Inside a prosthetic hand a toothed sector swings close to the silicone glove, which could be drawn into the teeth. A guard on the side plate must keep them apart. Datum: the finger pivot on the plate's face; x runs along the hand away from the wrist, y toward the thumb, and angles from x toward y.

- Sector: tips at 19.7 mm radius, 8 to 13 mm above the plate. With the hand shut, its free end reaches 195°.
- Countershaft: pinion of 5.5 mm tip radius at (-17.1, 16.5).
- Stop post: 6 mm across and 5 mm high at (-16.0, 10.0).
- Finger hub: 6 mm radius, turning.
- Holes in the plate for 2.2 mm tapping screws: (-16.5, -3.2) and (-10.5, -3.2).
- Load: only the glove's pressure.
- 200 a year.

The load is small and the shape is a thin curved wall on a solid foot, so it is printed in PA12 powder. A mould for 200 a year wouldn't pay.

The wall's inner radius is 20.3 mm, about 0.6 mm outside the teeth, and it is 1.2 mm thick. It stands 13.5 mm high, just past the sector's upper face. It runs from 160° to about 199°, beyond the sector's end at 195°. Starting 4° nearer to the pinion would run it into the stop post, which it clears by 1 mm.

A second wall closes the back. Below 6 mm the space between the walls is solid and forms the foot. That leaves 2 mm under the sector, and gives each tapping screw a 1.7 mm pilot hole through the full 6 mm. The foot ends 7.5 mm from the pivot, clear of the turning hub.

The part in FreeCAD (millimetres):

```python
"""Gear guard. It stands on the side plate round the sector's teeth, and keeps the glove off them; x and y are from the finger pivot."""

import math
import FreeCAD as App
import Part
from FreeCAD import Vector


def polar(r, angle, about=(0, 0)):
    return Vector(about[0] + r * math.cos(math.radians(angle)), about[1] + r * math.sin(math.radians(angle)), 0)


GUARD_R, GUARD_WALL, GUARD_FROM, GUARD_TO, GUARD_BACK, GUARD_H, GUARD_FOOT_H = 20.3, 1.2, 160, -7.5, -6.9, 13.5, 6  # from the finger pivot
GUARD_SCREWS, TAPPING_PILOT = [(-16.5, -3.2), (-10.5, -3.2)], 1.7

# The rounded corner between the curved wall and the back wall
bend_y = GUARD_BACK + GUARD_WALL
bend = (-math.sqrt(GUARD_R**2 - bend_y**2), bend_y)
bend_angle = math.degrees(math.atan2(bend[1], bend[0]))
bend_start = polar(GUARD_R + GUARD_WALL, bend_angle)
bend_end = Vector(bend[0], GUARD_BACK, 0)

# The rounded corner at the free end of the back wall
end_r = 1
end = (GUARD_TO - end_r, GUARD_BACK + end_r)
end_start = Vector(end[0], GUARD_BACK, 0)
end_end = Vector(GUARD_TO, end[1], 0)

inner = [
    end_end,
    Vector(GUARD_TO, 0, 0),
    polar(GUARD_R - GUARD_WALL, 180),
    polar(GUARD_R - GUARD_WALL, GUARD_FROM),
    polar(GUARD_R + GUARD_WALL, GUARD_FROM),
]
edges = [
    Part.Arc(inner[-1], polar(GUARD_R + GUARD_WALL, 180), bend_start).toShape(),
    Part.Arc(bend_start, polar(GUARD_WALL, (bend_angle - 90) / 2, bend), bend_end).toShape(),
    Part.LineSegment(bend_end, end_start).toShape(),
    Part.Arc(end_start, polar(end_r, -45, end), end_end).toShape(),
]
edges += [Part.LineSegment(a, b).toShape() for a, b in zip(inner, inner[1:])]
guard = Part.Face(Part.Wire(edges)).extrude(Vector(0, 0, GUARD_H))

# Room for the teeth above the foot
room = Part.makeCylinder(GUARD_R, GUARD_H, Vector(0, 0, GUARD_FOOT_H))
room = room.common(Part.makeBox(4 * GUARD_R, 2 * GUARD_R, GUARD_H, Vector(-2 * GUARD_R, GUARD_BACK + GUARD_WALL, GUARD_FOOT_H)))
guard = guard.cut(room)

for x, y in GUARD_SCREWS:
    guard = guard.cut(Part.makeCylinder(TAPPING_PILOT / 2, GUARD_FOOT_H, Vector(x, y, 0)))

result = guard.removeSplitter()
Part.show(result)
```
